Two of these hang a lifting actuator from a cross beam, one on each side of the actuator's eye. They also hold up a small plate on which a cover rests. Positions are from the beam's upper front edge.

- Beam: steel tube, 40 mm deep and 60 mm high.
- Actuator pin: 10 mm diameter, 135 mm ahead and 65 mm below.
- The actuator's gearbox begins 30 mm from the pin along its axis. It swings with the head, and must not be touched.
- The small plate's underside: 38 mm above, reaching from 130 to 172 mm ahead.
- Pull: 6 kN shared by the pair, downward and leaning forward between 18° and 35°. The cover adds up to 200 N to each part.
- Needed: 60 a year. The place is damp and salty.

The pin hangs well ahead of the beam, so each gusset is a short cantilever carrying 3 kN. It is laser cut from 5 mm S235 and hooks over the beam: one edge lies on the top, another down the front. Both are welded, and the hook sets its height and reach without a jig.

The section at the beam's front face is 72 mm deep. With the pull at its steepest, the moment there is about 340 N m; the cover's 200 N, some 150 mm ahead, adds 30 N m. Together with the pull's forward part that gives some 90 MPa. Mild steel is enough, and is painted with the frame after welding against damp and salt.

The pin's hole is 10.3 mm, with at least 9 mm of metal around it; 3 kN on 10 × 5 mm is 60 MPa. Below the pin the outline stops within about 20 mm, short of the gearbox. In front, an arm rises to the small plate's level and ends in a 34 mm flat edge that is welded under it.

The part in FreeCAD (millimetres):

```python
"""Mast gusset. X points forward and Z up, from the robot's origin; the beam's upper front edge is at X 170, Z 705."""

import FreeCAD as App
import Part
from FreeCAD import Vector

COVER_T = 2  # aluminium panels, covers and boxes
PLATE_T = 5
TAPPED_T = 6  # plates that take M6 or, in aluminium, M4
TUBE = 40
DECK_Z = 770
BUFFER_H = 20
BUFFER_SQUEEZE = 1
PORTAL_X, PORTAL_Z, PORTAL_H = 150, 705, 60
MAST_X = (300, 342)
MAST_Z = DECK_Z - COVER_T - BUFFER_H + BUFFER_SQUEEZE - TAPPED_T
LIFT_TOP = (305, 640)


def make_mast_gusset():
    back, front = PORTAL_X - TUBE / 2, PORTAL_X + TUBE / 2
    points = [(back + 4, PORTAL_Z), (front, PORTAL_Z), (front, PORTAL_Z - PORTAL_H + 4), (LIFT_TOP[0] - 6, LIFT_TOP[1] - 17), (LIFT_TOP[0] + 17, LIFT_TOP[1] - 10),
              (MAST_X[1] - 4, MAST_Z), (MAST_X[0] + 4, MAST_Z), (MAST_X[0] - 10, PORTAL_Z + 16), (back + 4, PORTAL_Z + 16)]
    wire = Part.makePolygon([Vector(x, -PLATE_T / 2, z) for x, z in points + points[:1]])
    plate = Part.Face(wire).extrude(Vector(0, PLATE_T, 0))
    hole = Part.makeCylinder(10.3 / 2, PLATE_T + 2, Vector(LIFT_TOP[0], -PLATE_T / 2 - 1, LIFT_TOP[1]), Vector(0, 1, 0))
    return plate.cut(hole)


result = make_mast_gusset()
Part.show(result)
```
